Behind the rear wall of a warehouse vehicle sit three sockets for data, charging and towing, reached through an opening 98 wide and 30 high whose centre lies 66 mm above the floor. This cover closes the opening against dust and stray fingers, and staff take it off a few times a year. Two M3 threads in the wall lie 55 mm to either side of the opening's centre, one 14 mm above it and the other 14 below; a bumper ends at height 35 and a label begins at 90. The yearly need is 300.

Nothing loads this cover, so it can be a flat plate: 1 mm DC01, cut by laser and powder-coated. A hinge or latch would cost more than two screws for something opened a few times a year.

At 124 x 43 mm it overlaps the opening by 13 mm at each end and 6.5 above and below, enough to keep dust out without a seal. It reaches from 44.5 to 87.5 mm above the floor, clear of bumper and label.

The two 3.4 mm holes follow the threads, on a diagonal. Screws set that way sit 10 mm from two of the corners but leave the other two 36 mm from the nearest screw, where two in a row at mid-height would leave all four 23 mm away. Nothing loads those two corners, so a flat plate still lies against the wall there. At least 7 mm remain from each hole's centre to the edge, and the corners are rounded by 2 mm for the hands that take it off.

The model, in CadQuery:

```python
"""Service hatch, drawn flat about the opening's centre: x runs along the wall, y up it, and the plate's back is z = 0."""

import cadquery as cq

SIDES = (-1, 1)
CLEAR = {3: 3.4, 4: 4.5, 5: 5.5, 6: 6.6, 8: 9.0, 10: 11.0}
HATCH = (124, 43)
HATCH_SCREW = (55, 14)
HATCH_SCREWS = [(s * HATCH_SCREW[0], -s * HATCH_SCREW[1]) for s in SIDES]
size = HATCH
thickness = 1
holes = HATCH_SCREWS
d = CLEAR[3]

result = (
    cq.Workplane("XY")
    .rect(*size)
    .extrude(thickness)
    .edges("|Z")
    .fillet(2)
    .faces(">Z")
    .workplane(origin=(0, 0, thickness))
    .pushPoints(holes)
    .hole(d)
)
```
